On each side of a child's prosthetic hand the wrist pin comes out through the palm shell's ear. It needs a cap that keeps it in and leaves nothing to snag on a sleeve.

All distances are from the ear's outer face, which is round with a 7 mm radius. The pin is 8 mm round with a flat 3.2 mm off its axis, and that round ends at 2.2 mm. Two springy barbs go on to 4.6 mm. They stand on opposite sides of the axis, on a line parallel to the flat; their shoulders are at 3.6 mm and reach 2.9 mm from the axis, and each can spring in by about 0.6 mm. The barbs are weak sideways and mustn't carry knocks; allow for 20 N on the cap from any side. The ear turns against the pin, so the cap mustn't rub on it. Quantity: 80 a year.

Knocks have to reach the pin's solid round and not its barbs. The cap therefore has a socket 8.2 mm across and 1.8 mm deep, with a flat that keys it to the pin. It stops on the end of the round, 0.4 mm clear of the ear.

Beyond the socket two lips, each 2.4 mm from the axis and 1.2 mm thick, let the barbs through. The barbs then spring out and catch 0.5 mm behind them, with 0.2 mm of end play. They lie in a round recess of 8.4 mm, where nothing presses on them from the side, and end flush with the cap's face.

The disc is 15.4 mm across, a little more than the ear, and 4.2 mm thick. Its outer edge is rounded by 2.4 mm so that cloth slides over it.

I print it solid in PLA, on its inner face; the lips bridge the socket.

The model, in OpenSCAD:

```openscad
/* Wrist cap. Its origin is on the pin's axis, in the cap's inner face, 0.4 mm out from the ear's outer face; Z points away from the ear, and the flat lies toward -Y. */

$fn = 96;

LEAD = 0.3;  // lead-in of bores and pins
PIN_D = 4.8;
SEAT_D = 5;
SEAT_PLAY = (SEAT_D - PIN_D) / 2;
BARB_PLAY = 0.2;
WRIST_D = 8;
WRIST_FLAT = 3.2;
WRIST_SEAT = WRIST_D + 2 * SEAT_PLAY;
WRIST_BARB_L = 1;
CAP_D = 15.4;
CAP_T = 4.2;
CAP_ROUND = 2.4;
CAP_ROOM = 8.4;
// the cap sits so deep on the round, keyed by its flat, and the barbs catch two lips beyond it
CAP_SOCKET = 1.8;
CAP_LIP_Y = 2.4;
CAP_SEAT_T = CAP_T - WRIST_BARB_L - BARB_PLAY;
SEAT_FLAT = WRIST_FLAT + SEAT_PLAY;
eps = 0.01;

module body() {
    rotate_extrude()
        polygon(concat(
            [[0, 0], [CAP_D / 2 - LEAD, 0], [CAP_D / 2, LEAD]],
            [for (i = [0 : 24])
                [CAP_D / 2 - CAP_ROUND + CAP_ROUND * cos(i * 90 / 24),
                 CAP_T - CAP_ROUND + CAP_ROUND * sin(i * 90 / 24)]],
            [[0, CAP_T]]
        ));
}

// the round seat with its flat, both widened by the lead-in at the inner face
module socket() {
    intersection() {
        union() {
            translate([0, 0, -eps])
                cylinder(d = WRIST_SEAT, h = CAP_SOCKET + eps);
            translate([0, 0, -eps])
                cylinder(r1 = WRIST_SEAT / 2 + LEAD + eps, r2 = WRIST_SEAT / 2, h = LEAD + eps);
        }
        rotate([90, 0, 90])
            linear_extrude(height = 2 * WRIST_SEAT, center = true)
                polygon([
                    [-SEAT_FLAT - LEAD - eps, -eps],
                    [WRIST_SEAT, -eps],
                    [WRIST_SEAT, CAP_SOCKET + 1],
                    [-SEAT_FLAT, CAP_SOCKET + 1],
                    [-SEAT_FLAT, LEAD]
                ]);
    }
}

// this slot leaves two lips, which bridge the socket and stop on the end of the pin's round
module slot() {
    translate([0, 0, CAP_SOCKET - eps])
        linear_extrude(height = CAP_T)
            intersection() {
                circle(d = WRIST_SEAT);
                translate([-CAP_LIP_Y, -SEAT_FLAT])
                    square([2 * CAP_LIP_Y, CAP_D]);
            }
}

difference() {
    body();
    socket();
    slot();
    // the round recess in which the barbs lie
    translate([0, 0, CAP_SEAT_T])
        cylinder(d = CAP_ROOM, h = CAP_T);
}
```
